The lowest point of a drone's tank system is a plastic neck that points down, 26 mm outside, with an M20 × 1.5 internal thread 14.5 mm deep. It needs a closure, 2,000 a year, that also collects the grit which settles there, and that a user removes by hand for cleaning. A flat rubber gasket, 26 × 17.5 mm and 2.5 mm thick, seals on the neck's end and should be squeezed to 2 mm. The neck ends 230 mm above the ground, and nothing may hang lower than 170 mm. Liquid stands at most 0.45 m above it, and is pesticide.

The pressure is small: 0.45 m of liquid is about 4.4 kPa, so a hand-tight plastic thread is enough. Polypropylene resists the liquid.

The cap is a hollow cup. Its bore is 13 to 14 mm wide and 33.5 mm deep, open at the top, so grit falls in and leaves with the cap. It hangs 27 mm below the neck, which keeps it 203 mm above the ground.

A 28 mm flange covers the whole gasket. Above it the threaded spigot is 11 mm long. With 2 mm of it inside the squeezed gasket and a 1 mm chamfer at its end, 8 mm or just over five full turns engage. The thread is cut on the lathe, because a moulded one would need a parting line across it or a core that unscrews. An 18 mm relief under the thread lets the tool run out and gives the gasket its place. Eight ribs serve as grip, with a turned waist 4 mm wide across them.

Nothing shuts the neck when the cap comes off. The gasket lets go after a third of a turn, and the pesticide above it then runs over the hand. Both tanks must therefore be lifted off first, which shuts their valves. Up to half a litre stays in the sump between them, to be caught in a bowl, with gloves on. The sump's designer is therefore asked for a label, 50 × 25 mm, on the sump's front just above the neck: "Lift off both tanks before opening. Wear gloves, hold a bowl below." It needs a glue made for polypropylene, and print that the pesticide doesn't dissolve. The manual's writer is asked for the same words. The drone must not be sold until both label and manual carry them. A label only warns: whoever skips it still has the pesticide run over the hand. The model below shows only the cap, whose shape stays the same.

The model, in FreeCAD:

```python
"""Drain cap."""

import math
import FreeCAD as App
import Part
from FreeCAD import Vector

DRAFT = 1
DRAIN_L = 25
DRAIN_WAIST = (-11, -7)
DRAIN_WAIST_D = 20
DRAIN_THREAD, DRAIN_SPIGOT, DRAIN_RELIEF, DRAIN_RELIEF_D = 20, 11, 2, 18


def polar(radius, angle):
    return radius * math.cos(math.radians(angle)), radius * math.sin(math.radians(angle))


def turned(profile):
    """Revolves a profile of (radius, height) about Z."""
    points = [Vector(r, 0, z) for r, z in profile]
    face = Part.Face(Part.makePolygon(points + points[:1]))
    return face.revolve(Vector(0, 0, 0), Vector(0, 0, 1), 360)


def grip_ribs(count, radius, width, z, length, angle=DRAFT):
    """Round ribs about Z, their crests at radius."""
    height = abs(length)
    tip = width / 2 - height * math.tan(math.radians(angle))
    pull = Vector(0, 0, math.copysign(1, length))
    ribs = []
    for k in range(count):
        x, y = polar(radius - width / 2, 360 * k / count)
        ribs.append(Part.makeCone(width / 2, tip, height, Vector(x, y, z), pull))
    return ribs


def drain_cap_moulding():
    """A sediment cup; z = 0 is the shoulder for its gasket."""
    cup = turned([(0, -DRAIN_L), (11, -DRAIN_L), (11.5, -2.5), (14, -2.5), (14, 0), (DRAIN_THREAD / 2 + 0.4, 0), (DRAIN_THREAD / 2 + 0.2, DRAIN_SPIGOT), (7, DRAIN_SPIGOT),
                  (6.6, 2.5 - DRAIN_L), (0, 2.5 - DRAIN_L)])
    rim = [e for e in cup.Edges if isinstance(e.Curve, Part.Circle) and e.CenterOfMass.z < 0.01 - DRAIN_L]
    cup = cup.makeFillet(2, rim)
    return cup.multiFuse(grip_ribs(8, 13.8, 4, -2, 4 - DRAIN_L)).removeSplitter()


crest, relief = DRAIN_THREAD / 2, DRAIN_RELIEF_D / 2
cap = drain_cap_moulding()
cap = cap.cut(turned([(relief, 0), (15, 0), (15, DRAIN_SPIGOT), (crest - 1, DRAIN_SPIGOT), (crest, DRAIN_SPIGOT - 1), (crest, DRAIN_RELIEF), (relief, DRAIN_RELIEF)]))
cap = cap.cut(turned([(DRAIN_WAIST_D / 2, DRAIN_WAIST[0]), (15, DRAIN_WAIST[0]), (15, DRAIN_WAIST[1]), (DRAIN_WAIST_D / 2, DRAIN_WAIST[1])]))

result = cap.removeSplitter()
Part.show(result)
```
